Mechanics reach a carrier's guides and hoses through openings in its side walls, and each opening needs a lid. The opening is 516 x 226 mm with corners of 100 mm radius. Round it the wall has six M6 threads: at the middle and 275 mm to each side, 130 above and below the centre. A band higher up the body stands 8 mm out from the wall, and rack legs pass close by, so nothing here may stand out further. The lid keeps out spray and knocks and carries no other load. It is handled often, and 180 are needed a year.

Thickness is settled by the 8 mm of room. A 3 mm sheet with M6 button heads of 3.3 mm stands 6.3 mm out, behind the band.

The lid is S235, laser cut to 580 x 290. That overlaps the opening by 32 mm on every side and puts each screw 15 mm from the lid's edge and 17 mm outside the opening's straight edges. Six 6.6 mm holes match the threads; the middle pair keeps the long edges down on the wall.

It stays flat, with no folds, so it can lie on the router's table to have its rim broken by 0.5 mm, since bare hands lift it off. The corners are R15. The pattern is symmetrical, so a lid fits either way up and at any of the openings.

CAD program (CadQuery, mm):

```python
"""Side cover."""

import cadquery as cq

EDGE_BREAK = 0.5  # a dressed plate has this chamfer on the cut edges that a hand meets
HATCH = (580, 290)
HATCH_T = 3
HATCH_SCREWS = [(x, y) for x in (-275, 0, 275) for y in (-130, 130)]
CLEAR = {3: 3.4, 4: 4.5, 5: 5.5, 6: 6.6, 8: 9, 10: 11, 12: 13.5, 16: 17.5, 20: 22}

dressed = True

cover = (
    cq.Workplane("XY")
    .box(*HATCH, HATCH_T, centered=(True, True, False))
    .edges("|Z")
    .fillet(15)
)
if dressed:
    cover = cover.faces("<Z or >Z").edges().chamfer(EDGE_BREAK)
cover = cover.faces(">Z").workplane().pushPoints(HATCH_SCREWS).hole(CLEAR[6])

result = cover
```
